- Guides a carriage on four wheels, straight within 0.05 mm over 120 mm of travel.
- Datum: rail centre, in the plane of the wheels' grooves; x along, +x the motor end.
- Wheels: 70° grooves whose flanks meet at y ±32, with a relief 0.9 wide; wheel centres reach x ±98. They are rolled on from +x.
- Wheel loads: 25 N vertical, 106 N sideways in a stall, plus preload.
- Aluminium base below, at z −3.5: M4 screws at (±77, ±12), (±58, 0), (±19, ±12); 3 mm dowels, 6 high, at (±86, −12).
- Mounting screws, M4, pass at (±58, ±12) and (±95, ±12).
- All M4 heads, 7 × 4, must lie below the top face.
- Room: carriage at z 6; end plates at x ±113.
- Vacuum, 120 °C bake. 150 a year; mass matters.

The wheels need hard, straight edges that do not rust, so the rail is stainless 420. It is milled oversize, hardened, then ground on both faces and all four flanks, which removes the distortion of hardening.

One piece carries both V edges, so they stay parallel whatever the assembly does. It is 218 × 7 mm and leaves 11 mm beyond the outermost wheel centre. Each tip ends in a 0.8 mm land that stands in the wheel's relief, so only the flanks touch. The +x end has a 0.5 mm chamfer to lead the wheels on.

Eighteen counterbores, 8 × 4.3 mm, sink the heads by 0.3 mm. Their floors have 0.5 mm corner radii against quench cracks, which leaves a 7 mm flat for the head.

In a bake the aluminium outgrows the steel by about 0.12 mm at each dowel. Both dowels therefore stand in lengthwise slots, 4.5 × 3.1 mm: they set the line and carry no heat load. The slots leave 0.1 mm of play across the rail, so it is pushed toward +y against both dowels while its screws are tightened.

The part in build123d (millimetres):

```python
"""Vee rail. One wide rail with a 70 degree V along each edge; z = 0 is the plane of the two tips."""

import math
from build123d import *

CLEAR = {2: 2.4, 3: 3.4, 4: 4.5}
M4_CBORE_D = 8
M4_CBORE_H = 4.3
ROW_Y = 12
MOUNT_HOLES = [(s * x, t * ROW_Y) for x in (58, 95) for s in (-1, 1) for t in (-1, 1)]  # M4, to the chamber's plate
RAIL_SCREWS = [(s * x, y) for x, rows in ((77, (-ROW_Y, ROW_Y)), (58, (0,)), (19, (-ROW_Y, ROW_Y))) for s in (-1, 1) for y in rows]
RAIL_DOWELS = [(s * 86, -ROW_Y) for s in (-1, 1)]
RAIL_L, RAIL_T, RAIL_APEX_Y, RAIL_LAND = 218, 7, 32, 0.8
VEE_ANGLE = 70
VEE_SLOPE = math.tan(math.radians(VEE_ANGLE / 2))
RAIL_FLAT_Y = RAIL_APEX_Y - RAIL_T / 2 / VEE_SLOPE
RAIL_TIP_Y = RAIL_APEX_Y - RAIL_LAND / 2 / VEE_SLOPE
RAIL_LEAD_IN = 0.5  # round the motor end, where the wheels are rolled on
QUENCH_R = 0.5  # in the counterbores, against cracks in hardening
RAIL_SLOT_L, RAIL_SLOT_W = 4.5, 3.1  # both dowels stand in slots: they set the rail's line, and in a bake-out the base slips 0.12 past each

half = [(RAIL_FLAT_Y, -RAIL_T / 2), (RAIL_TIP_Y, -RAIL_LAND / 2), (RAIL_TIP_Y, RAIL_LAND / 2), (RAIL_FLAT_Y, RAIL_T / 2)]
with BuildPart() as rail:
    with BuildSketch(Plane.YZ):
        Polygon(*half, *[(-y, -z) for y, z in half], align=None)
    extrude(amount=RAIL_L / 2, both=True)
    chamfer(rail.edges().group_by(Axis.X)[-1], RAIL_LEAD_IN)
    with Locations(*[(x, y, RAIL_T / 2) for x, y in RAIL_SCREWS + MOUNT_HOLES]):
        CounterBoreHole(CLEAR[4] / 2, M4_CBORE_D / 2, M4_CBORE_H)
    floors = rail.edges().filter_by(GeomType.CIRCLE).group_by(Axis.Z)[1]
    fillet(floors.group_by(SortBy.RADIUS)[-1], QUENCH_R)
    with BuildSketch():
        with Locations(*RAIL_DOWELS):
            SlotOverall(RAIL_SLOT_L, RAIL_SLOT_W)
    extrude(amount=RAIL_T, both=True, mode=Mode.SUBTRACT)

result = rail.part
```
